In the gear case of a robot vacuum's drive wheel, this double gear takes the motion from one shaft and passes it on, slowed, to the next. It turns freely on a fixed 2 mm steel pin between two faces 6.8 mm apart; heights count from the lower one. A PA6 pinion, module 0.6, 12 teeth, profile shift +0.3, drives it from 12.6 mm away, at 0 to 3.1 mm. It drives a PA6 gear, module 0.6, 33 teeth, shift −0.3, 13.5 mm away, at 3.3 to 6.5 mm. All teeth have a 20° pressure angle. The ratio from the driving pinion is 2.5:1. At peak the output side carries 0.075 N·m, at up to 620 rpm, in grease. Each robot has two; the year's need is 200,000.

The centres and ratio settle the teeth: 30 on the large gear, since 0.6 × (12 + 30) / 2 = 12.6 mm, and 12 on the small one, since 0.6 × (12 + 33) / 2 = 13.5 mm.

Twelve teeth at 20° would be undercut, and a shift of +0.3 just avoids that. The large gear takes −0.3 to keep its centres. Each tooth is thinned by 0.05 mm for backlash.

The small gear is the loaded one: 0.075 / 0.0036 = 21 N. Over 3.2 mm of face, with a form factor of 0.3, that is 21 / (3.2 × 0.6 × 0.3) = 36 MPa, about half of acetal's yield. Acetal also wears little against the PA6 of both neighbours. But the 36 MPa holds only for rounded tooth roots: sharp corners would raise the stress and start cracks. So the roots of both gears have a radius of 0.15 mm; the neighbours' tips stay 0.15 mm off the roots, so it clears them.

Both gears are moulded as one piece, 6.4 mm high, which leaves 0.4 mm of end play. The 2.15 mm bore runs freely on the pin. A ring 1 mm deep thins the large gear's web to 1.8 mm.

CAD program (CadQuery, mm):

```python
"""Second gear."""

import math
import cadquery as cq

STAGES = ((0.5, 12, 36), (0.6, 12, 30), (0.6, 12, 33), (0.7, 12, 32))  # module, pinion, wheel
LEVELS = ((2.6, 5), (5.3, 8.1), (8.4, 11.6), (11.9, 16.7))  # each wheel's faces
SHIFT, BACKLASH = 0.3, 0.08
ROOT_R = 0.15  # at the teeth's roots, against cracks


def tan(degrees):
    return math.tan(math.radians(degrees))


def polar(r, degrees):
    return r * math.cos(math.radians(degrees)), r * math.sin(math.radians(degrees))


def gear_outline(module, teeth, shift, turn=0):
    """Involute teeth of 20 degrees with rounded roots, the first on the X axis and then turned."""
    pitch = module * teeth / 2
    base, tip, root = pitch * math.cos(math.radians(20)), pitch + module * (1 + shift), pitch - module * (1.25 - shift)

    def involute(r):
        angle = math.acos(min(base / r, 1))
        return math.tan(angle) - angle

    def half(r):
        return math.degrees((math.pi / 2 + 2 * shift * tan(20) - BACKLASH) / teeth + involute(pitch) - involute(r))

    flank = [(r, half(r)) for r in (root, (pitch + tip) / 2 - 0.3 * module, tip)]
    outline = cq.Workplane("XY")
    for k in range(teeth):
        middle = turn + 360 * k / teeth
        up, down = [polar(r, middle - a) for r, a in flank], [polar(r, middle + a) for r, a in flank[::-1]]
        outline = outline.lineTo(*up[0]) if k else outline.moveTo(*up[0])
        outline = outline.threePointArc(up[1], up[2]).lineTo(*down[0]).threePointArc(down[1], down[2])
    face = cq.Face.makeFromWires(outline.close().val())
    face = face.fillet2D(ROOT_R, [v for v in face.Vertices() if math.hypot(v.X, v.Y) < pitch])
    return cq.Workplane("XY").add(face.outerWire()).toPending()


def pinion_outline(stage):
    return gear_outline(*STAGES[stage][:2], SHIFT)


def wheel_outline(stage):
    """A gap between its teeth faces the pinion before it."""
    module, _, teeth = STAGES[stage]
    return gear_outline(module, teeth, -SHIFT, 180 + 180 / teeth)


stage = 1

low, high = LEVELS[stage]
root = STAGES[stage][0] * (STAGES[stage][2] / 2 - 1.55)

recess = (
    cq.Workplane("XZ")
    .polyline([(4.6, 0), (root - 1.3, 0), (root - 1.4, 1), (4.7, 1)])
    .close()
    .revolve(360, (0, 0, 0), (0, 1, 0))
)

gear = (
    wheel_outline(stage)
    .extrude(high - low)
    .union(pinion_outline(stage + 1).extrude(LEVELS[stage + 1][1] + 0.1 - low))
    .faces("<Z")
    .workplane(origin=(0, 0, 0))
    .cskHole(2.15, 2.15 + 2 * 0.3, 90)
    .cut(recess)
)

result = gear
```
